A finned motor needs a fan on its rear shaft end. The motor turns at up to 1,500 rpm in either direction, and cooling must be the same both ways.

The shaft is 14 mm across. The hub sits between a shoulder at z = 0 and a circlip at z = 18. A key 5 mm wide and 12 mm long, centred at z = 9, stands 2 mm proud of the shaft.

Behind the shoulder there are 3 mm to the motor's end shield. The surrounding cowl is 135 mm across inside as far as z = 29, then tapers toward an air grille at z = 45. Air comes in through the grille and must leave outward, where the cowl turns it along the fins.

The fan must not rattle or creep on the shaft. Expect damp air and a warm shaft. 6,000 a year.

Since direction must not matter, the eight blades are straight and radial. They stand on a 120 mm disc at the motor's side and face the grille, so air enters at the middle and is thrown outward. That leaves 7.5 mm to the cowl all round and 15 mm to the grille.

Polypropylene stands damp and gives enough for a press fit. The fan is injection moulded, with disc and blades 2.5 mm thick at the root and 1° of draft on the blades. Low ribs tie the hub to the blades.

A moulded bore needs draft, and a bore tapered one way would grip much harder at one end. This one is cored from both ends to a waist: 13.96 mm at the mouths and about 13.8 mm in the middle, so it grips along its whole 18 mm when cold. Polypropylene grows more than steel: 50 K warmer, the bore gains about 0.08 mm on the shaft. The last 2 mm at each mouth then let go, but the middle 14 mm still grips, with about 0.15 mm of interference at the waist. The keyway narrows the same way, from 5.2 to 5.0 mm.

The model, in CadQuery:

```python
"""Fan."""

from math import radians, tan
import cadquery as cq

DRAFT = 1.5
DEEP_DRAFT = 1
FACE_DRAFT = 0.6
EDGE = 0.5
SLIP = 0.04
SHORT_KEY_W = 5
SHORT_KEY_IN_HUB = 2.3
SHAFT_D = 14
FAN_HUB_BORE = SHAFT_D - SLIP
FAN_HUB_D = 23
FAN_HUB_W = 18
FAN_D = 120
FAN_T = 2.5
FAN_H = 30
BLADES = 8


def lean(depth, draft=FACE_DRAFT):
    """How far a drafted face falls away at this depth from the die's parting."""
    return abs(depth) * tan(radians(draft))


def turned(outline):
    """All that lies between an outline and the axis."""
    points = [(0, outline[0][1]), *[(d / 2, z) for d, z in outline], (0, outline[-1][1])]
    return cq.Workplane("XZ").polyline(points).close().revolve(360, (0, 0, 0), (0, 1, 0))


def blades(radius, length, thickness, end):
    """Drafted blades, centred at this radius, from the disc up to z = end."""
    return (
        cq.Workplane("XY", origin=(0, 0, FAN_T))
        .polarArray(radius, 0, 360, BLADES)
        .rect(length, thickness)
        .extrude(end - FAN_T, taper=DEEP_DRAFT)
    )


fan = turned([
    (FAN_D, 0),
    (FAN_D - 2 * lean(FAN_T, DRAFT), FAN_T),
    (FAN_HUB_D, FAN_T),
    (FAN_HUB_D - 2 * lean(FAN_HUB_W - FAN_T, DEEP_DRAFT), FAN_HUB_W),
])
fan = fan.union(blades(FAN_D / 3, FAN_D / 3 - 1, FAN_T, FAN_H))
fan = fan.union(blades(FAN_D / 8, FAN_D / 8, FAN_T - EDGE, FAN_HUB_W / 2))

# The bore is cored from both ends to a waist, where it grips the shaft hardest.
bore = turned([
    (FAN_HUB_BORE, 0),
    (FAN_HUB_BORE - 2 * lean(FAN_HUB_W / 2), FAN_HUB_W / 2),
    (FAN_HUB_BORE, FAN_HUB_W),
])
keyway = (
    cq.Workplane("XY", origin=(SHAFT_D / 2, 0, 0))
    .rect(2 * SHORT_KEY_IN_HUB, SHORT_KEY_W + lean(FAN_HUB_W))
    .extrude(FAN_HUB_W / 2, taper=FACE_DRAFT)
    .mirror("XY", (0, 0, FAN_HUB_W / 2), union=True)
)

result = fan.cut(bore).cut(keyway)
```
